This plate is the base of a cutting gantry's cross carriage, 20 a year. Datum: carriage centre line x = 0, rear guide f = 0 (forward positive), block tops z = 0.

- Four guide blocks: x ±170, f 0 and 300; M6 threads 8 deep on 35 x 35.
- Drive, 220 wide at our level, passes vertically from f −33 to 138. Its bar bolts to our rear face at f −32.8: M8, x ±126 and ±141, z 10. Peak thrust 7,800 N.
- Tool plate at f 407.3: M8, x ±50 and ±238, z 10.
- Upright webs, M6 from below: x ±238, f 220 and 360.
- Gas unit, M6 from below: x ±100, f 260 and 370.
- Switch block beneath, M6: x ±14, f 215.
- Chain arm on top, M6: (185, 110), (222, 110), (222, −15).
- Electronics box on top, M3: x −223 and −133, f 52 and 172.
- Switch cable passes at (−100, 190).

Keep it light.

Everything on the carriage meets here, so the plate must be stiff, flat and light: 20 mm 6061, anodised. It is laser-cut with stock on the front and rear edges. Those two are then milled, because the tool plate and drive bar seat on them. The four blocks seat on the underside, and rolled plate can be out of flat by several tenths of a millimetre across them, where guides of this size take less than 0.1 mm. So the 20 mm plate must be bought with both faces precision-milled.

The plate is 520 mm wide, which leaves 22 mm outside the screws at x = ±238. A notch 232 mm wide, open to the rear, lets the drive through with 6 mm each side and 7 mm ahead. The bar bridges its mouth.

Thickness follows from the M8 edge threads, which keep 6 mm of metal above and below. Block screws are sunk 6.5 mm; an M6 x 20 then enters the block by 6.5 of its 8 mm. Threads for the arm and box are blind, so the underside stays closed there.

The part in build123d (millimetres):

```python
"""Deck. Rides on the four cross blocks; the drive hangs in its notch.

y runs to the rear, and the rear guide lies at y = -10, so the brief's f is -10 - y; x and z are the brief's.
"""

import math
from build123d import *

DOWN = (0, 0, -1)
RIGHT = (1, 0, 0)
BACK = (0, 1, 0)
FRONT = (0, -1, 0)
SEAM = 2  # the notch is this much wider than the drive's frame, which sits above the plate


def grid(xs, ys):
    return [(x, y) for x in xs for y in ys]


def pair(distance, middle=0):
    return (middle - distance / 2, middle + distance / 2)


PITCH = {3: 0.5, 4: 0.7, 5: 0.8, 6: 1, 8: 1.25, 10: 1.5, 12: 1.75, 16: 2, 20: 2.5}
TAP_DRILL = {3: 2.5, 4: 3.3, 5: 4.2, 6: 5, 8: 6.8, 10: 8.5, 12: 10.2, 16: 14, 20: 17.5}
CLEAR = {3: 3.4, 4: 4.5, 5: 5.5, 6: 6.6, 8: 9, 10: 11, 12: 13.5, 16: 17.5, 20: 22}
COUNTERBORE = {4: 8, 6: 11, 10: 18}
DRILL_POINT = 140
GUIDE_35 = {"wide": 34, "high": 29, "pitch": 80, "screw": 8, "seat": 17, "block": (100, 112, 48), "under": 7.5, "holes": (82, 62), "thread": 10, "deep": 18}
GUIDE_25 = {"wide": 23, "high": 22, "pitch": 60, "screw": 6, "seat": 13, "block": (48, 84, 40), "under": 5.5, "holes": (35, 35), "thread": 6, "deep": 8}
TRAVEL_A_TURN = 200
PINION_R = TRAVEL_A_TURN / 2 / math.pi
RACK_BACK = 22
BEAM_TOP = 145
BAR_THICK = 25
BAR_TOP = BEAM_TOP + BAR_THICK
GUIDE_Z = BAR_TOP - 3
RACK_Z = BEAM_TOP + 1
SADDLE_Z = GUIDE_Z + GUIDE_35["block"][2]
PINION_Z = RACK_Z - RACK_BACK - PINION_R
SWITCH_SCREWS = pair(28)
DRIVE_TOP = SADDLE_Z - PINION_Z
DRIVE_BOTTOM = -48
DRIVE_FRAME = 230
CROSS_GUIDE_Y = (-310, -10)
CROSS_PINION_Y = -100
CARRIAGE_WIDE = 520
TOOL_FRONT = -430
TOOL_THICK = 12.7
DECK_THICK = 20
DECK_FRONT = TOOL_FRONT + TOOL_THICK
DECK_REAR = CROSS_PINION_Y + DRIVE_TOP
CROSS_BLOCKS = grid(pair(340), CROSS_GUIDE_Y)
DECK_SCREW_X, DRIVE_BAR_SCREW_X = (-238, -50, 50, 238), (*pair(282), *pair(252))
WEB_X = pair(476)
WEB_SCREW_Y = (-370, -230)
CROSS_SWITCH = (0, -225)
DECK_CABLE = (-100, -200)
METERING_SCREWS = grid(pair(200), (-380, -270))
TOW_ARM_SCREWS = [(185, -120), (222, -120), (222, 5)]
BOARD_AT = (-178, -122)
BOARD_HOLES = grid(pair(90), pair(120))
FROM_BASE = (Align.CENTER, Align.CENTER, Align.MIN)


def facing(way, spot=(0, 0, 0)):
    """A place whose +z points the given way."""
    way = Vector(way)
    return Plane(spot, x_dir=BACK if abs(way.X) > 1e-6 else RIGHT, z_dir=way).location


def at_y(y, spots):
    return [(x, y, z) for x, z in spots]


def at_z(z, spots):
    return [(x, y, z) for x, y in spots]


def boss(spots, way, d, long, mode=Mode.ADD):
    with Locations(*[facing(way, spot) for spot in spots]):
        Cylinder(d / 2, long, align=FROM_BASE, mode=mode)


def hole(spots, way, d, deep):
    boss(spots, way, d, deep, Mode.SUBTRACT)


def drill_point(spots, way, d, deep):
    with Locations(*[facing(way, Vector(spot) + Vector(way) * deep) for spot in spots]):
        Cone(d / 2, 0, d / 2 / math.tan(math.radians(DRILL_POINT / 2)), align=FROM_BASE, mode=Mode.SUBTRACT)


def tapped(spots, way, d, deep):
    """Blind threads, drilled three pitches deeper."""
    drilled = deep + math.ceil(3 * PITCH[d])
    hole(spots, way, d, deep)
    hole(spots, way, TAP_DRILL[d], drilled)
    drill_point(spots, way, TAP_DRILL[d], drilled)


def counterbored(spots, way, screw, through, sunk):
    hole(spots, way, CLEAR[screw], through)
    hole(spots, way, COUNTERBORE[screw], sunk)


def rectangle(xs, ys, corner=0, mode=Mode.ADD):
    with Locations((sum(xs) / 2, sum(ys) / 2)):
        size = abs(xs[1] - xs[0]), abs(ys[1] - ys[0])
        RectangleRounded(*size, corner, mode=mode) if corner else Rectangle(*size, mode=mode)


def window(xs, ys, corner):
    rectangle(xs, ys, corner, Mode.SUBTRACT)


def rounds(spots, d):
    with Locations(*spots):
        Circle(d / 2, mode=Mode.SUBTRACT)


def block_holes(guide, x=0, y=0):
    return grid(pair(guide["holes"][0], x), pair(guide["holes"][1], y))


DECK_BLOCK_SCREWS = [spot for x, y in CROSS_BLOCKS for spot in block_holes(GUIDE_25, x, y)]
CROSS_SWITCH_SCREWS = [(CROSS_SWITCH[0] + x, CROSS_SWITCH[1]) for x in SWITCH_SCREWS]
BOARD_POSTS = [(BOARD_AT[0] + x, BOARD_AT[1] + y) for x, y in BOARD_HOLES]
DECK_SEAT = 13.5

with BuildPart() as part:
    with BuildSketch():
        rectangle(pair(CARRIAGE_WIDE), (DECK_FRONT, DECK_REAR))
        window(pair(DRIVE_FRAME + SEAM), (CROSS_PINION_Y + DRIVE_BOTTOM - 7, DECK_REAR + 50), 12)
        rounds(grid(WEB_X, WEB_SCREW_Y) + METERING_SCREWS, CLEAR[6])
        rounds([DECK_CABLE], 14)
    extrude(amount=DECK_THICK)
    counterbored(at_z(DECK_THICK, DECK_BLOCK_SCREWS + CROSS_SWITCH_SCREWS), DOWN, 6, DECK_THICK, DECK_THICK - DECK_SEAT)
    tapped(at_z(DECK_THICK, TOW_ARM_SCREWS), DOWN, 6, 14)
    tapped(at_z(DECK_THICK, BOARD_POSTS), DOWN, 3, 8)
    tapped(at_y(DECK_FRONT, grid(DECK_SCREW_X, (DECK_THICK / 2,))), BACK, 8, 20)
    tapped(at_y(DECK_REAR, grid(DRIVE_BAR_SCREW_X, (DECK_THICK / 2,))), FRONT, 8, 18)

result = part.part
```
